Between the motor that twists a robot's forearm and the one that bends its wrist, a link is needed, 80 a year. The twist motor's output face is z = 0, with a 9 mm hollow spigot for the cables, six M2.5 threads and a 2 mm dowel on 17 mm; the wrist motor's output faces +x at x = 24 on an axis at z = 102.5, with the same spigot, four M2.5 threads and a dowel on 17 mm, while the wrist's casing sweeps a radius of 36 mm about that axis up to x = 23.5. Farther out, up to x = 30, the casing is notched for the link, and as the wrist bends 55° either way the notch's edges come within 15 mm of the axis. The hand can push with 65 N along the wrist's axis, 172 mm beyond it, and the forearm's cover is held by two M3 screws that come in along -x at z = 18.5 and 46.5.

The two outputs stand square to each other, so the link is an angle, milled from one block of 7075: a foot of 6 mm on the twist motor and an upright of 5 mm beside the wrist. Both are 26 mm wide, with a 9 mm bore that centres each output and, in the foot, lets the cables through. The upright ends in a half round, which stays 2 mm clear of the notch's edges.

Near the wrist the upright must stay thin, because the casing turns 0.5 mm away from it. Lower down there is room, and a rib makes it 13 mm thick up to z = 62, which stays 4.5 mm clear of the casing's sweep. The cover's M3 threads go into this thick part.

The weakest place is the first row of counterbored screws at the wrist. There 65 N × 178 mm = 11.6 N m on about 70 mm³ give 165 MPa, a third of the alloy's yield strength.

The model, in CadQuery:

```python
"""Forearm link."""

import cadquery as cq

PITCH = 0.5  # M3
CLEAR = 2.9  # M2.5
SINK = 5.1
SNUG = 0.02  # a dowel's hole in the piece that comes off is reamed so much over size
LEAD = 0.4  # lead-in chamfer
NOSE = 6
FORE_LOW = 102.5
WRIST_OFF = 18
SMALL_YOKE = 5
FOOT = 6

centre = 9  # spigot on the output flange
out = 17  # bolt circle of both outputs
dowel = 2
grip = 2  # what is left of the link under the head of an output screw

reach = FORE_LOW
rib = (8, 62)
taps = [(0, FORE_LOW - 56), (0, FORE_LOW - 84)]

half, thick = 13, SMALL_YOKE
face = WRIST_OFF + NOSE

bracket = (
    cq.Workplane("XY")
    .moveTo(face + thick, -half)
    .lineTo(face + thick, half)
    .lineTo(0, half)
    .threePointArc((-half, 0), (0, -half))
    .close()
    .extrude(FOOT)
)

# A strap with a round end about (0, reach)
upright = (
    cq.Workplane("YZ", origin=(face, 0, 0))
    .moveTo(-half, 0)
    .lineTo(half, 0)
    .lineTo(half, reach)
    .threePointArc((0, reach + half), (-half, reach))
    .close()
    .extrude(thick)
)
stiffener = cq.Workplane("XY").box(rib[0], 2 * half, rib[1], centered=(False, True, False)).translate((face - rib[0], 0, 0))
bracket = bracket.union(upright).union(stiffener)

# In the foot: pilot bore and cable way, bolt circle, dowel hole
bracket = (
    bracket.copyWorkplane(cq.Workplane("YX"))
    .pushPoints([(0, 0)])
    .cskHole(centre, centre + 2 * LEAD, 90, FOOT)
    .copyWorkplane(cq.Workplane("XY", origin=(0, 0, FOOT)))
    .polarArray(out / 2, 30, 360, 6)
    .hole(CLEAR, FOOT)
    .pushPoints([(-out / 2, 0)])
    .hole(dowel + SNUG, FOOT)
)

# In the upright: the same, with counterbored screws
bracket = (
    bracket.copyWorkplane(cq.Workplane("ZY", origin=(face, 0, reach)))
    .pushPoints([(0, 0)])
    .cskHole(centre, centre + 2 * LEAD, 90, thick)
    .copyWorkplane(cq.Workplane("YZ", origin=(face + thick, 0, reach)))
    .polarArray(out / 2, 45, 360, 4)
    .cboreHole(CLEAR, SINK, thick - grip, thick)
    .pushPoints([(0, -out / 2)])
    .hole(dowel + SNUG, thick)
)

# Blind tapped holes; the core drill runs two pitches deeper.
bracket = (
    bracket.copyWorkplane(cq.Workplane("YZ", origin=(face + thick, 0, 0)))
    .pushPoints(taps)
    .hole(3, 7.5)
    .pushPoints(taps)
    .hole(3 - PITCH, 7.5 + 2 * PITCH)
)

result = bracket
```
